The throwing wheel of a table tennis ball launcher needs a grippy tread. The wheel turns at 12,000 rpm and flings 40 mm balls, which it nips against a sprung pad; the pad's face is 59.75 mm from the wheel's axis. The gap should be 2 to 2.5 mm less than the ball, and the tread should run at 25 m/s or more.

Your part goes on a nylon hub, bonded. The hub's seat is 32.0 mm across at a flange and tapers to 31.7 mm at 11 mm from it; the seat goes on for 2 mm more. The flange is 35 mm across and takes one end face.

Some 800,000 balls a year strike each wheel, in dry halls. Expect to make 2,000, plus spares.

The nip sets the diameter. A gap of 37.5 to 38 mm needs a radius of 21.75 to 22.25 mm, so the tread is 44 mm across and leaves 37.75 mm. At 12,000 rpm it runs at π × 0.044 × 200 = 27.6 m/s.

Natural rubber grips a smooth ball well and resists abrasion; how long the tread lasts has to be tested. At speed the ring pulls on itself with about ρv² = 950 × 27.6² = 0.7 MPa, which is low for this rubber, and the bond holds it down on the hub.

The ring is 11 mm wide and 6 mm thick. The bore tapers with the hub, from 32.06 mm at the flange to 31.86 mm, and leaves a few hundredths for the adhesive. It is pressed from a slug. The tread's edges are rounded by 0.8 mm, and the mould parts where one round begins, so that no flash lies on the face that meets the ball.

The model, in build123d:

```python
"""Tyre. z runs from the middle of its width; the end at +z, where the bore is wider, meets the hub's flange."""

from build123d import *

WHEEL_D = 44
TYRE_W = 11
HUB_D = 32


def turned(profile, at=(0, 0), rounds=()):
    """A half section of (radius, z) points revolved about z; rounds: (point's number, radius)."""
    with BuildSketch() as half:
        Polygon(*profile, align=None)
        for k, r in rounds:
            fillet(half.vertices().sort_by_distance((*profile[k], 0))[0], r)
    return Solid.revolve(Plane.XZ * half.sketch.faces()[0], 360, Axis.Z).translate((*at, 0))


r, b, h = WHEEL_D / 2, HUB_D / 2 + 0.03, TYRE_W / 2
with BuildPart() as tyre:
    add(turned([(b - 0.1, -h), (r, -h), (r, h), (b, h)], rounds=[(1, 0.8), (2, 0.8)]))

result = tyre.part
```
